Two things at the tail of a racing quadcopter need holding: the video antenna and the battery leads. Origin is the body's centre at deck level, y toward the tail.

- Two knurled posts, 5.2 to 5.3 mm over the crests, stand at (±15, 34). A roof plate 2 mm thick closes the 25 mm above the deck; midway between the posts its rear edge is cut back to y = 33.5.
- The antenna is 11 mm across and 13 long, with a 3.5 mm stem. It should point up and back, clear of the metal roof, and come out of its seat without tools.
- Two leads of 4.2 mm run from solder pads at y = 17 to a plug behind the craft. A tug on the plug must not reach the pads. A cable tie 2.5 mm wide is available.
- A capacitor fills the middle up to 11.5 mm above the deck and ends at y = 38.
- Behind y = 45 stay within x = ±12, clear of the propellers.

300 a year; no moulds.

One piece bridges both posts high up, above the capacitor. Its collars are 7.6 mm tall with 5.2 mm bores, slit so that they spring over the knurl. Behind each post a leg reaches down to the deck, so deck and roof hold the piece between them and it needs no screws.

PA12 powder printing forms the tilted cup, the legs and the slits together.

The antenna's mast leans back 45 degrees. Its cup has an 11.3 mm bore and is 11 mm deep. On the lower side a tongue 4 mm wide, freed by two slits, hooks 0.5 mm over the antenna's top. Bend the tongue and the antenna comes out.

Under the bridge a saddle has a groove for each lead, 10 mm apart. The cable tie runs in a channel round saddle and leads and squeezes them in, so a tug ends in the posts and not at the solder.

The part in CadQuery (millimetres):

```python
"""Tail holder. Built where it stands in the craft: z = 0 is the ground, 15 mm below the deck."""

import math
import cadquery as cq

ARM_T = 5
PLATE_T = 2
Z_BOTTOM = 6
Z_ARM = Z_BOTTOM + PLATE_T
Z_MIDDLE = Z_ARM + ARM_T
Z_DECK = Z_MIDDLE + PLATE_T
POST_X, POST_Y = 15, 34
POST_H = 25
Z_TOP = Z_DECK + POST_H
COLLAR_D = 8.6
COLLAR_BORE = 5.2
COLLAR_LEAD, SLIT, SLIT_ANGLE = 0.5, 0.8, 35  # each collar is slit at its outer side, turned toward the back, and springs over the knurl's crests of 5.2 to 5.3
TAIL_H = 7.6
LEG_ARC = 64  # a leg behind each post stands on the deck, so that deck and roof hold the piece between them
MAST_Y, MAST_TILT, MAST_L = 42, 45, 15  # where its axis leaves the bridge, and its length from there
MAST_D, MAST_NECK, MAST_CUP = 15, 12, 12
ANTENNA_D = 11
ANTENNA_H = 13
ANTENNA_SEAT = 11
STEM_D = 3.5
ANTENNA_PLAY = 0.3
TONGUE_W, BARB, BARB_L = 4, 0.5, 1.4
EYE_X, EYE_Y, EYE_Z, EYE_L, EYE_LIP = 5, 42, 29.2, 6.4, 1.2  # saddle of the battery leads
TIE_W = 2.5
TIE_T = 1
TIE_ROOM = 0.5
TIE_BITE = 0.4
BATTERY_D = 4.2
CORNERS = [(-1, -1), (1, -1), (1, 1), (-1, 1)]
POSTS = [(sx * POST_X, sy * POST_Y) for sx, sy in CORNERS]
MAST_PLANE = cq.Plane((0, MAST_Y, Z_TOP), (1, 0, 0), (0, math.cos(math.radians(MAST_TILT)), math.sin(math.radians(MAST_TILT))))


def outline(corners):
    """A face through corners (x, y, radius)."""
    points = [c[:2] for c in corners]
    sketch = cq.Sketch().polygon(points + points[:1])
    for x, y, radius in corners:
        if radius:
            sketch = sketch.vertices(cq.selectors.NearestToPointSelector((x, y, 0))).fillet(radius).reset()
    return sketch


def both_sides(half):
    """Corners of the +x half, front to rear, and their mirror images."""
    return half + [(-x, y, r) for x, y, r in reversed(half) if x]


def collar_room(sx, height):
    """Bore, lead-in and slit of a collar that stands on z = 0; sx is its side of the craft."""
    radius = COLLAR_BORE / 2
    slit = (
        cq.Workplane("XY")
        .box(COLLAR_D, SLIT, height, centered=(False, True, False))
        .rotate((0, 0, 0), (0, 0, 1), 90 - sx * (90 - SLIT_ANGLE))
    )
    return (
        cq.Workplane("XZ")
        .polyline([(0, 0), (radius + COLLAR_LEAD, 0), (radius, COLLAR_LEAD), (radius, height), (0, height)])
        .close()
        .revolve(360, (0, 0, 0), (0, 1, 0))
        .union(slit)
    )


def saddle_plane(length):
    """Where to start an extrusion of this length so that it lies evenly about the saddle's middle."""
    return cq.Workplane("XZ", origin=(0, EYE_Y + length / 2, EYE_Z))


def saddle_body(length, grow=0):
    """What the cable tie lies on, about the middle between the two battery leads."""
    height = BATTERY_D + 2 * EYE_LIP + 2 * grow
    sketch = (
        cq.Sketch()
        .rect(2 * (EYE_X - TIE_BITE + grow) + BATTERY_D, height)
        .vertices()
        .fillet(BATTERY_D / 2 + grow)
        .reset()
    )
    return saddle_plane(length).placeSketch(sketch).extrude(length)


low, cup, bore = Z_TOP - TAIL_H, MAST_L - MAST_CUP, (ANTENNA_D + ANTENNA_PLAY) / 2
floor = MAST_L - ANTENNA_SEAT
profile = cq.Plane(MAST_PLANE.origin, MAST_PLANE.yDir, MAST_PLANE.xDir)

mast = (
    cq.Workplane(profile)
    .placeSketch(outline([(0, -TAIL_H * 2, 0), (MAST_NECK / 2, -TAIL_H * 2, 0), (MAST_NECK / 2, cup - 2, 2.5), (MAST_D / 2, cup, 2.5), (MAST_D / 2, MAST_L, 1), (0, MAST_L, 0)]))
    .revolve(360, (0, 0, 0), (0, 1, 0))
    .intersect(
        cq.Workplane("XY", origin=(0, POST_Y, low))
        .box(2 * POST_X, 2 * POST_X, 2 * POST_X, centered=(True, False, False))
    )
)
bridge = (
    cq.Workplane("XY", origin=(0, 0, low))
    .placeSketch(outline(both_sides([(POST_X - 6, POST_Y - 0.5, 4), (POST_X, POST_Y - 4, 0), (POST_X, POST_Y + 4, 0), (POST_X - 5, POST_Y + 5.5, 4), (MAST_NECK / 2 - 0.5, EYE_Y + 1, 0)])))
    .extrude(TAIL_H)
)
# Collars, as full columns down to the deck
collars = cq.Workplane("XY", origin=(0, 0, Z_DECK)).pushPoints(POSTS[2:]).circle(COLLAR_D / 2).extrude(POST_H)
tail = mast.union(bridge).union(collars)

# Saddle, with the tie's way round it and a groove for each lead
web_h = Z_TOP - EYE_Z - 2
saddle = saddle_body(EYE_L).intersect(
    saddle_plane(2 * EYE_L).rect(2 * EYE_X + 1, TAIL_H).extrude(2 * EYE_L)
)
web = saddle_plane(EYE_L).center(0, web_h / 2).rect(2 * EYE_X - 2, web_h).extrude(EYE_L)
tie_l = TIE_W + 2 * TIE_ROOM
tie = saddle_body(tie_l, TIE_T + TIE_ROOM).cut(saddle_body(tie_l))
lead_x = EYE_X + BATTERY_D / 2
leads = (
    saddle_plane(EYE_L)
    .pushPoints([(-lead_x, 0), (lead_x, 0)])
    .slot2D(2 * BATTERY_D, BATTERY_D)
    .extrude(EYE_L)
)
tail = tail.union(saddle).union(web).cut(tie).cut(leads)

# Cup, with its tongue and barb
stem = STEM_D / 2 + 0.25
antenna = (
    cq.Workplane(profile)
    .polyline([
        (0, -2 * TAIL_H),
        (stem, -2 * TAIL_H),
        (stem, floor),
        (bore, floor),
        (bore, MAST_L - COLLAR_LEAD),
        (bore + COLLAR_LEAD, MAST_L),
        (0, MAST_L),
    ])
    .close()
    .revolve(360, (0, 0, 0), (0, 1, 0))
)
slit_x = (TONGUE_W + SLIT) / 2
slits = (
    cq.Workplane(MAST_PLANE)
    .workplane(offset=MAST_L)
    .pushPoints([(-slit_x, MAST_D / 2), (slit_x, MAST_D / 2)])
    .rect(SLIT, MAST_D / 2)
    .extrude(-(ANTENNA_SEAT - 1))
)
top, hook = floor + ANTENNA_H, ANTENNA_D / 2 - BARB
tongue = (
    cq.Workplane(profile)
    .polyline([(bore, MAST_L - 2), (MAST_D / 2, MAST_L - 2), (MAST_D / 2, top + BARB_L), (bore + 0.2, top + BARB_L), (hook, top + 0.2), (hook, top), (bore, top)])
    .close()
    .revolve(360, (0, 0, 0), (0, 1, 0))
    .intersect(cq.Workplane(MAST_PLANE).box(TONGUE_W, MAST_D, 2 * MAST_L, centered=(True, False, False)))
)
tail = tail.cut(antenna).cut(slits).union(tongue)

# Below the collar only the leg's arc of each column stays; the collar's own lead-in ends at the leg
lead_r = COLLAR_BORE / 2 + COLLAR_LEAD
beside_leg = (
    cq.Workplane("XZ")
    .polyline([(0, Z_DECK), (COLLAR_D, Z_DECK), (COLLAR_D, low), (lead_r, low), (0, low + lead_r)])
    .close()
    .revolve(360 - LEG_ARC, (0, 0, 0), (0, 1, 0))
    .rotate((0, 0, 0), (0, 0, 1), 90 + LEG_ARC / 2)
)
for x, y in POSTS[2:]:
    tail = tail.cut(collar_room(x / POST_X, POST_H).translate((x, y, Z_DECK)))
    tail = tail.cut(beside_leg.translate((x, y, 0)))

result = tail
```
